The far end of a router's 20 mm ball screw, about 1 m long, needs a support that holds it radially and lets it grow lengthwise. Measured from the outer face of the host's upright, which is 11 mm thick with a 40 mm bore and four M5 threads on a 50 mm circle at 45 degrees to the vertical, the screw's open 15 x 32 x 9 mm ball bearing lies from 6 mm inside to 3 mm outside, and the journal ends 6 mm outside; the machine's beam begins at the upright's inner face. The bearing carries half the screw's weight, about 11 N, at up to 1,600 rpm in a dusty shop, and 300 supports are needed a year.

The bearing must be centred by the upright and free to slide. A pilot of 39.95 mm, 8 mm long, enters the 40 mm bore and stops 3 mm short of the beam. The 32 mm bore runs plain through all 17 mm, so the ring has 2 mm of bore beyond it inside and 6 mm outside. A 1 m steel screw that warms by 20 K grows only 0.24 mm.

C45 expands like the bearing's ring, so the fit stays the same when warm. Pilot, flange face and bore are turned in one chucking, which keeps them true to each other. The 9 mm flange is milled to 52 mm square. Counterbores 5.5 mm deep sink the M5 heads and leave 3.5 mm under them. The outer face stands 3 mm beyond the screw's end and shields it. The support can't keep dust out of an open bearing, though: it slides on over the bearing from outside, so its bore must stay open at the inner end, and a lid outside would shut only one of the two faces. The screw's designer is therefore asked to change the bearing, before the support goes into use, for a sealed 6002-2RS, which comes greased and may run far faster than 1,600 rpm. It has the same 15 x 32 x 9 mm, so the bore suits it as it is. The part is blackened against rust.

The model, in CadQuery:

```python
"""Support for the far end of the ball screw.

z = 0 is the pilot's inner end and +z points outward, so the upright's outer face lies at z = 8.
"""

import cadquery as cq

CLEARANCE = {2.5: 2.9, 3: 3.4, 4: 4.5, 5: 5.5, 6: 6.6, 8: 9}
COUNTERBORE = {3: 6.5, 4: 8, 5: 9.5, 6: 11}
LEAD_IN = 0.5
PLAY = 0.05

SUPPORT_W = 52
SUPPORT_D = 63
SUPPORT_PILOT = (40, 8)
SUPPORT_T = 17
SUPPORT_HOLES, SUPPORT_SINK = 50, 5.5
B6002 = (15, 32, 9)  # the sealed 6002-2RS has this size too

pilot_r = (SUPPORT_PILOT[0] - PLAY) / 2
flange_r = SUPPORT_D / 2
bore_r = B6002[1] / 2

# Half section (radius, z), with the lead-in chamfers drawn in
half_section = [
    (bore_r + LEAD_IN, 0),
    (pilot_r - LEAD_IN, 0),
    (pilot_r, LEAD_IN),
    (pilot_r, SUPPORT_PILOT[1]),
    (flange_r - LEAD_IN, SUPPORT_PILOT[1]),
    (flange_r, SUPPORT_PILOT[1] + LEAD_IN),
    (flange_r, SUPPORT_T - LEAD_IN),
    (flange_r - LEAD_IN, SUPPORT_T),
    (bore_r + LEAD_IN, SUPPORT_T),
    (bore_r, SUPPORT_T - LEAD_IN),
    (bore_r, LEAD_IN),
]

support = (
    cq.Workplane("XZ")
    .polyline(half_section)
    .close()
    .revolve(360, (0, 0, 0), (0, 1, 0))
    .intersect(cq.Workplane("XY").box(SUPPORT_W, SUPPORT_W, SUPPORT_T, centered=(True, True, False)))
)

# Clearance holes with counterbores for cap screws
support = (
    support.copyWorkplane(cq.Workplane("XY", origin=(0, 0, SUPPORT_T)))
    .polarArray(SUPPORT_HOLES / 2, 45, 360, 4)
    .cboreHole(CLEARANCE[5], COUNTERBORE[5], SUPPORT_SINK, depth=SUPPORT_T - SUPPORT_PILOT[1])
)

result = support
```
